When a small soccer robot falls, its head hits the grass, and this guard keeps the right side of the camera and its lens off the ground; allow the robot's full weight, 70 N. It lies on a flat 2 mm camera plate that is screwed to the head's tilt servo. From the tilt axis, with the head upright, the servo's M2.5 holes are 30 mm up at ±15 mm and 36.8 mm up at ±8.5 mm; a panel 23 mm wide stands 1 mm proud of the plate up to 33.3 mm; two camera screws with 4.7 mm heads, 1.4 mm high, sit 1 mm behind the axis at heights 47.5 and 63.5; and the lens ends 13 mm ahead at height 55.5, with the camera's top at 70. Four are needed a year.

The guard has to give a little and cost nothing in tooling, so it is printed in PETG. Its back is flat, which lets it print lying down without supports.

The upper part is a half-round bar, 31 mm long and 12 mm high, from 41 to 72 mm above the tilt axis. It stands 2 mm above the camera. Its front reaches more than 16 mm ahead of the axis, so the ground meets it before the lens at 13 mm. Small ribs along the bar take the scuffs.

A sideways fall presses the bar flat against the camera plate. Spread over roughly 23 × 31 mm, 70 N is only 0.1 MPa.

Below the bar, a 3 mm root is forked round the servo's raised panel and shares its four M2.5 screws. Two recesses, 6 mm across and 2 mm deep, clear the camera's screw heads so that the back lies flat.

The root is the weak spot. If the robot falls forward while it looks down at the ball, it lands on the bar's top end. With all 70 N on the outer edge, 11 mm out from the middle of a 2 mm root, 770 N mm would bend a section 29 mm wide to 40 MPa. Printed PETG bears about 45 MPa, which would leave too little for a hard landing. So the root is 3 mm thick: its middle lies 10.5 mm from that edge, and 735 N mm bends it to 17 MPa. Its four screws are M2.5 × 10. Through 3 mm of root and 2 mm of camera plate they reach 5 mm into the servo, whose nuts lie about 3 to 5 mm deep; M2.5 × 8 would barely touch the nuts.

CAD program (CadQuery, mm):

```python
"""Right head bumper. Its back lies on z = 0, and the tilt axis runs through the origin along z; y is up, and x points ahead.
It is drawn as the left bumper, where x points to the rear, and then mirrored."""

import cadquery as cq

ROOT_T = 3  # thickness of the root, which bends when the bar's top end hits the ground; its screws are M2.5 x 10
CORNER_R = 2  # corners of the root that have no radius of their own
CLEARANCE = {2: 2.4, 2.5: 2.9, 3: 3.4, 4: 4.5}  # ISO 273, medium
SMALL = dict(width=35.6, side=15, rows=(-8, -30), end_x=8.5, end_y=-36.8, panel_w=23, panel_end=33.3)
WINDOW_GAP = 0.3
CAMERA_Z = 55.5
CAMERA_FRONT = -3
CAMERA_SCREWS = [(CAMERA_FRONT + 4, CAMERA_Z + k * 8) for k in (-1, 1)]
HEAD_ROOT = 26.5
BUMPER_FROM, BUMPER_TO, BUMPER_X, BUMPER_W, BUMPER_H, BUMPER_RIBS = 41, 72, -5, 24, 11, 11


def case_holes(servo, rows):
    """The last rows of flange holes, and the two at the tail."""
    return [(k * servo["side"], y) for y in servo["rows"][-rows:] for k in (-1, 1)] + [(k * servo["end_x"], servo["end_y"]) for k in (-1, 1)]


HEAD_SCREWS = [(-x, -y) for x, y in case_holes(SMALL, 1)]


def head_root():
    """The forked end by which a plate or bumper lies on the tilt servo's flange, from left to right."""
    half, notch, end = SMALL["width"] / 2 + 0.7, SMALL["panel_w"] / 2 + WINDOW_GAP, SMALL["panel_end"] + WINDOW_GAP
    window = (
        cq.Workplane("XY", origin=(0, HEAD_ROOT, 0))
        .rect(2 * notch, 2 * (end - HEAD_ROOT))
        .extrude(ROOT_T)
        .edges("|Z and >Y")
        .fillet(3 + WINDOW_GAP)
    )
    return (
        cq.Workplane("XY")
        .polyline([
            (-half, HEAD_ROOT),
            (half, HEAD_ROOT),
            (half, 38),
            (BUMPER_X + BUMPER_W / 2, BUMPER_FROM + 2),
            (BUMPER_X - BUMPER_W / 2, BUMPER_FROM + 2),
            (-half, 38),
        ])
        .close()
        .extrude(ROOT_T)
        .edges("|Z")
        .fillet(CORNER_R)
        .cut(window)
        .edges("|Z")
        .filter(lambda e: abs(e.Center().x) < notch + 0.1 and e.Center().y < HEAD_ROOT + 0.1)
        .fillet(1)
    )


def make_left_head_bumper():
    r = BUMPER_W / 2 - 0.6
    bar = (
        cq.Workplane("XZ", origin=(BUMPER_X, BUMPER_FROM, BUMPER_H - BUMPER_W / 2 + 1))
        .moveTo(r, 0)
        .threePointArc((0, r), (-r, 0))
        .close()
        .extrude(BUMPER_FROM - BUMPER_TO)
        .polarArray(BUMPER_W / 2 - 0.9, 15, 150, BUMPER_RIBS)
        .circle(0.9)
        .extrude(BUMPER_FROM - BUMPER_TO)
    )
    screws = cq.Workplane("XY").pushPoints(HEAD_SCREWS).circle(CLEARANCE[2.5] / 2).extrude(ROOT_T)
    # room for the camera's screws
    camera = cq.Workplane("XY").pushPoints(CAMERA_SCREWS).circle(3).extrude(2)
    return head_root().union(bar).cut(screws).cut(camera)


result = make_left_head_bumper().mirror("YZ")
```
